Operators set a robot's mist level by hand, often in gloves, and must see the setting from standing height. Please design what they turn.

It goes on a potentiometer with a 6 mm D shaft, 4.5 mm over the flat. Measured from the front of the control panel, the shaft ends 16 mm out, and its flat runs from 6 mm out to the end. A nut 10 mm across flats stands 1 mm proud of the panel and the threaded bush 3 mm. Seven scale marks on the panel, for off at the anticlockwise end and six levels, run from 27 to 34 mm from the axis and must stay visible. Travel is 300 degrees, with the middle setting straight up; the shaft's flat then faces down. The axis is 346 mm above the floor. The turning torque is about 0.01 N m; the potentiometer's own friction holds the setting. It is wiped with disinfectant every day. We build 200 robots a year, with one each.

At 44 mm across and 20 mm high it fills a gloved hand, yet leaves 5 mm of panel between its rim and the scale. Turning takes only 0.01 / 0.022 = 0.5 N at the rim, so a smooth side will do.

It sits 1 mm off the panel so that it cannot rub. Pushed home it would touch, so a 1 mm shim goes under it while the screw is tightened. A recess 14 mm wide and 3 mm deep clears nut and bush. The 6.05 mm bore is 16 mm deep, 1 mm more than the shaft reaches. An M4 set screw, 10.5 mm from the back, bears on the shaft's flat. Opposite it a 4 mm dimple in the front face marks the setting, so in the middle position the screw points down, out of sight.

From standing height, scale and dimple alone don't show the setting. With the eyes 1.6 m up and 0.7 m from the panel, the knob hides 21 x (1600 - 346) / 700 = 38 mm of panel below it, and with that the marks for off and for the highest level; an empty dimple has the knob's own colour. So the figures 0 to 6 are engraved round its side, 10 mm high, 0.3 mm deep and 50 degrees apart, with their tops toward the panel, and they and the dimple are filled with black paint. The 3 stands in line with the dimple, and seen from the front they run anticlockwise, so that the figure on top is the setting. The eyes are 1.41 m from it and 1.23 m above it, so it looks 10 x 1.23 / 1.41 = 8.7 mm high; the usual rule, a two-hundredth of the distance, asks for 7 mm.

A mould would not pay at 200 a year. It is turned from 6061 bar from both ends, cross-drilled in a jig, engraved on a rotary axis and anodised in its natural colour against the wipes. The paint in figures and dimple is a two-part epoxy, for the same reason. The front edge has a 2.5 mm radius for the fingers.

The model, in build123d:

```python
"""Knob, drawn lying on its back: z = 0 is its back, 1 mm in front of the control panel. z points to the operator, and y up in the middle setting."""

from build123d import *

KNOB_D = 44
KNOB_H = 20
KNOB_SCREW_Z = 10.5
ENGRAVED_D = 0.3
BELOW = (Align.CENTER, Align.CENTER, Align.MAX)
DOWN = (0, 0, -1)


def rounded(corners):
    """A polygon from (x, y) and (x, y, corner radius)."""
    with BuildSketch() as shape:
        with BuildLine():
            Polyline(*[c[:2] for c in corners], close=True)
        make_face()
        for x, y, *radius in corners:
            if any(radius):
                fillet(shape.vertices().sort_by_distance((x, y, 0))[0], radius[0])
    return shape.sketch


def facing(y):
    """The plane square to the y axis at y, seen from -y: x across, z up."""
    return Plane.XZ.offset(-y)


def drill(plane, points, d, depth, sink=0):
    """Holes down from the plane in the part being built, countersunk to the diameter sink."""
    with Locations(*[plane.location * Pos(*p) for p in points]):
        Cylinder(d / 2, depth, align=BELOW, mode=Mode.SUBTRACT)
        if sink:
            Cone(d / 2, sink / 2, (sink - d) / 2, align=BELOW, mode=Mode.SUBTRACT)


def turned(profile):
    """A body of revolution about z from (radius, z) corners."""
    with BuildPart() as body:
        with BuildSketch(Plane.XZ):
            add(rounded(profile))
        revolve(axis=Axis.Z)
    return body.part


def level(z):
    return Plane.XY.offset(z)


def underside(z):
    """The level plane at z, looking down."""
    return Plane((0, 0, z), x_dir=(1, 0, 0), z_dir=DOWN)


KNOB_OUTSIDE = [(KNOB_D / 2 - 0.5, 0), (KNOB_D / 2, 0.5), (KNOB_D / 2, KNOB_H, 2.5), (0, KNOB_H)]
KNOB_RECESS, KNOB_BORE, KNOB_MARK = (14, 3), (6.05, 16), [(0, 15)]
FIGURE_W, FIGURE_H, FIGURE_LINE, FIGURE_Z, FIGURE_TURN = 6, 10, 1.5, 9, 50  # turn: degrees from one to the next
FIGURES = [  # the strokes of 0 to 6, from corner to corner
    [(-1, -1), (-1, 1), (1, 1), (1, -1), (-1, -1)],
    [(0, 1), (0, -1)],
    [(-1, 1), (1, 1), (1, 0), (-1, 0), (-1, -1), (1, -1)],
    [(-1, 1), (1, 1), (1, 0), (-1, 0), (1, 0), (1, -1), (-1, -1)],
    [(-1, 1), (-1, 0), (1, 0), (1, 1), (1, -1)],
    [(1, 1), (-1, 1), (-1, 0), (1, 0), (1, -1), (-1, -1)],
    [(1, 1), (-1, 1), (-1, -1), (1, -1), (1, 0), (-1, 0)],
]


def figures():
    """What is engraved round the side: the 3 on top, the tops of all toward the panel."""
    u, v = (FIGURE_W - FIGURE_LINE) / 2, (FIGURE_H - FIGURE_LINE) / 2
    top = Plane((0, KNOB_D / 2 + 1, FIGURE_Z), x_dir=(1, 0, 0), z_dir=(0, 1, 0))
    with BuildPart() as engraving:
        for k, strokes in enumerate(FIGURES):
            with BuildSketch(Plane(Rot(0, 0, (k - 3) * FIGURE_TURN) * top.location)):
                for (x0, y0), (x1, y1) in zip(strokes, strokes[1:]):
                    with Locations((u * (x0 + x1) / 2, v * (y0 + y1) / 2)):
                        Rectangle(u * abs(x1 - x0) + FIGURE_LINE, v * abs(y1 - y0) + FIGURE_LINE)
            extrude(amount=-2)
        Cylinder(KNOB_D / 2 - ENGRAVED_D, 2 * KNOB_H, mode=Mode.SUBTRACT)  # the same depth all round
    return engraving.part


with BuildPart() as knob:
    add(turned([(0, 0)] + KNOB_OUTSIDE))
    drill(underside(0), [(0, 0)], *KNOB_RECESS)
    drill(underside(0), [(0, 0)], *KNOB_BORE)  # for a 6 mm D shaft
    drill(facing(-KNOB_D / 2), [(0, KNOB_SCREW_Z)], 4, KNOB_D / 2)
    drill(level(KNOB_H), KNOB_MARK, 4, 1)
    add(figures(), mode=Mode.SUBTRACT)  # filled with black paint, like the dimple

result = knob.part
```
